When a locker robot has no power, a key turns an upright bar that opens the latches. Each end of the bar needs a bearing.

- The bar is flat steel, 4 mm thick and 20 mm wide. At both ends it narrows to a 14 mm journal, and the shoulder there must not pass through the bearing. The bar stands on the lower one.
- It turns 33° each way, a few times a year, and up to four latch levers push on it with about 2 N each.
- Its axis runs 17 mm behind the back of a steel rail, 50 x 30 mm with 4 mm walls. The 30 mm side faces the bar. Latches on the two 50 mm sides reach 8 mm behind the rail's back, also beside the upper bearing, which must fit between them.
- The rail has two M3 threads, 13 mm apart across it, 20 mm beyond the bearing's face.
- The same part serves top and bottom.
- Damp air; no lubrication. 80 a year.

With so little load and movement, a hole in a sheet will do as the bearing. The part is an angle 26 mm wide, laser cut from 2 mm S235 and folded once; that is narrower than the rail and cheaper than a turned bush with a holder.

The journal's corners describe a circle of √(14² + 4²) = 14.6 mm, so a 15 mm hole lets it turn with 0.2 mm to spare at the corners. Square to its faces the flat journal can shift further, by √(7.5² − 7²) − 2 = 0.7 mm each way, a slack that the key takes up as it turns. The bar's 20 mm shoulder can't enter, so at the lower end it rests on the sheet. Around the hole 5.5 mm of metal remains at each side.

The other leg stands flat on the rail, with two 3.4 mm holes for the M3 screws. Turned over, the same piece holds the bar's lower end. Tumbling takes the burr off the hole's edge, where the journal rubs, and zinc plating keeps rust from jamming it.

The part in CadQuery (millimetres):

```python
"""Bar bracket. The release bar turns in it at its origin; its foot is screwed on the lock rail"""

import cadquery as cq

LOCK_RAIL = (30, 50)
BAR_Y = 67
BAR_JOURNAL = 14
BAR_BRACKET_T, BAR_BRACKET_W, BAR_SCREWS, BAR_SCREW_Z = 2, 26, 13, 20
CLEAR = {3: 3.4, 4: 4.5, 5: 5.5, 6: 6.6, 8: 9, 10: 11, 12: 12.4, 20: 20.4}
SIDES = (-1, 1)  # left, right


t = BAR_BRACKET_T
foot = LOCK_RAIL[1] + t / 2 - BAR_Y
outside, inside = foot - t / 2, foot + t / 2
front, top = BAR_BRACKET_W / 2, BAR_SCREW_Z + 6

# The bend has one thickness as inside radius
bracket = (
    cq.Workplane("YZ")
    .moveTo(front, 0)
    .lineTo(inside + t, 0)
    .tangentArcPoint((outside, 2 * t), relative=False)
    .lineTo(outside, top)
    .lineTo(inside, top)
    .lineTo(inside, 2 * t)
    .tangentArcPoint((inside + t, t), relative=False)
    .lineTo(front, t)
    .close()
    .extrude(BAR_BRACKET_W / 2, both=True)
)
journal = cq.Workplane("XY").circle((BAR_JOURNAL + 1) / 2).extrude(t)
screws = (
    cq.Workplane("XZ", origin=(0, foot, BAR_SCREW_Z))
    .pushPoints([(s * BAR_SCREWS / 2, 0) for s in SIDES])
    .circle(CLEAR[3] / 2)
    .extrude(t, both=True)
)

result = bracket.cut(journal).cut(screws)
```
